This shaft drives three connecting rods in a plunger pump, giving each a 30 mm stroke, evenly spaced in time. Measured from its middle, the rods run at 0 and 45 mm either way; their big ends are 25 mm wide, bored 40.06 mm, with 2.5 mm chamfers. Taper roller bearings with 35 mm bore and 1.5 mm corner radius start 69 mm out and end at 87.25; 35 mm lip seals run from 92.5 to 99.5. Either end, from 107 to 165 mm, takes a coupling hub of 30 mm bore with an 8 mm key. Each rod pushes with 5.9 kN, up to two at a time, and the torque is 102 N m at 1,180 rpm in splashed oil. The shaft enters the case through an 86 mm bore. We need 3,000 a year; the shop can harden finished parts but not raw forgings.

Two neighbouring rods pushing together set the strength. The far bearing then carries 4.2 kN about 78 mm from the middle, which bends the 40 mm middle pin at 52 MPa. I choose 42CrMo4, drop-forged and bought quenched and tempered. It is turned, induction-hardened and ground.

The throws have a 15 mm radius and stand 120 degrees apart. Pins are 25.4 mm wide, so the rods have 0.4 mm of side play, and their R2 fillets clear the rods' chamfers. The inner webs are 74 mm discs set 4 mm off the axis. They reach 41 mm out and pass the 43 mm radius of the case bore.

The bearing seats are 35.025 mm for a press fit, with R1.2 fillets under the bearings' 1.5 mm corners. The seal tracks are 34.9 mm, so a bearing slides over them without scratching. Both ends have a keyway 4 mm deep and an M8 centre thread.

CAD program (CadQuery, mm):

```python
"""Crankshaft."""

import math
import cadquery as cq

PITCH = 45
ROW = (-PITCH, 0, PITCH)
TAP_DRILL = {6: 5, 8: 6.8, 10: 8.5}  # a tapped hole is (thread, its depth, drilled depth)
THROW = 15
PHASES = (120, 0, -120)
CRANK_PIN_D, CRANK_PIN_W, CRANK_FILLET = 40, 25.4, 2
JOURNAL_D, JOURNAL_FIT, WEB_END, JOURNAL_END = 35, 35.025, 69, 107  # m6
JOURNAL_FILLET, TRACK_D = 1.2, 34.9  # the seal's track is 35 h11, so that the bearing passes it untouched
SHAFT_D, SHAFT_END = 30, 165
SHAFT_FILLET = 1
INNER_WEB_D, INNER_WEB_OFFSET, OUTER_WEB_D, OUTER_WEB_OFFSET = 74, 4, 61, 8.5
KEYWAY_W = 7.96
KEYWAY_DEPTH = 4
KEYWAY_L = 54
END_TAP = (8, 16, 19)
CONE_W = 17


def polar(radius, angle):
    return radius * math.cos(math.radians(angle)), radius * math.sin(math.radians(angle))


CRANK_PINS = [(*polar(THROW, phase), -x) for x, phase in zip(ROW, PHASES)]
KEYWAY_FLOOR = SHAFT_D / 2 - KEYWAY_DEPTH


def crank_webs():
    """Each web's centre (x, y), diameter, and from and to along the shaft."""
    a, b, c = CRANK_PINS
    inner = [(*polar(INNER_WEB_OFFSET, phase - 60), INNER_WEB_D, q[2] + CRANK_PIN_W / 2, p[2] - CRANK_PIN_W / 2) for p, q, phase in zip((a, b), (b, c), PHASES)]
    return [(*polar(OUTER_WEB_OFFSET, PHASES[0]), OUTER_WEB_D, a[2] + CRANK_PIN_W / 2, WEB_END), *inner,
            (*polar(OUTER_WEB_OFFSET, PHASES[2]), OUTER_WEB_D, -WEB_END, c[2] - CRANK_PIN_W / 2)]


# One shaft end, with its keyway and tapped hole
shaft = (
    cq.Workplane("XZ")
    .moveTo(0, SHAFT_END)
    .lineTo(SHAFT_D / 2 - 1, SHAFT_END)
    .lineTo(SHAFT_D / 2, SHAFT_END - 1)
    .lineTo(SHAFT_D / 2, JOURNAL_END + SHAFT_FILLET)
    .tangentArcPoint((SHAFT_D / 2 + SHAFT_FILLET, JOURNAL_END), relative=False)
    .lineTo((JOURNAL_D - 2.5) / 2, JOURNAL_END)
    .lineTo(TRACK_D / 2, JOURNAL_END - 3)
    .lineTo(TRACK_D / 2, WEB_END + CONE_W + 2)
    .lineTo(JOURNAL_FIT / 2, WEB_END + CONE_W)
    .lineTo(JOURNAL_FIT / 2, WEB_END + JOURNAL_FILLET)
    .tangentArcPoint((JOURNAL_FIT / 2 + JOURNAL_FILLET, WEB_END), relative=False)
    .lineTo((JOURNAL_D + 3) / 2, WEB_END)
    .lineTo(0, WEB_END - 1)
    .close()
    .revolve(360, (0, 0, 0), (0, 1, 0))
)
keyway = (
    cq.Workplane("YZ", origin=(KEYWAY_FLOOR, 0, SHAFT_END))
    .placeSketch(cq.Sketch().rect(KEYWAY_W, 2 * KEYWAY_L).vertices().fillet(KEYWAY_W / 2 - 0.001))
    .extrude(5)
)
thread, depth, drilled = END_TAP
shaft = (
    shaft.cut(keyway)
    .faces(">Z").workplane(origin=(0, 0, SHAFT_END)).hole(TAP_DRILL[thread], drilled)
    .faces(">Z").workplane(origin=(0, 0, SHAFT_END)).hole(thread, depth)
)
crank = shaft.mirror("XY", union=True)

# Crank pins
crank_pin = (
    cq.Workplane("XZ")
    .moveTo(0, CRANK_PIN_W / 2 + 1)
    .lineTo((CRANK_PIN_D + 5) / 2, CRANK_PIN_W / 2)
    .lineTo(CRANK_PIN_D / 2 + CRANK_FILLET, CRANK_PIN_W / 2)
    .tangentArcPoint((CRANK_PIN_D / 2, CRANK_PIN_W / 2 - CRANK_FILLET), relative=False)
    .lineTo(CRANK_PIN_D / 2, -CRANK_PIN_W / 2 + CRANK_FILLET)
    .tangentArcPoint((CRANK_PIN_D / 2 + CRANK_FILLET, -CRANK_PIN_W / 2), relative=False)
    .lineTo((CRANK_PIN_D + 5) / 2, -CRANK_PIN_W / 2)
    .lineTo(0, -CRANK_PIN_W / 2 - 1)
    .close()
    .revolve(360, (0, 0, 0), (0, 1, 0))
)
for position in CRANK_PINS:
    crank = crank.union(crank_pin.translate(position))

# Webs
for x, y, d, start, stop in crank_webs():
    crank = crank.union(cq.Workplane("XY", origin=(x, y, start)).circle(d / 2).extrude(stop - start))

result = crank
```
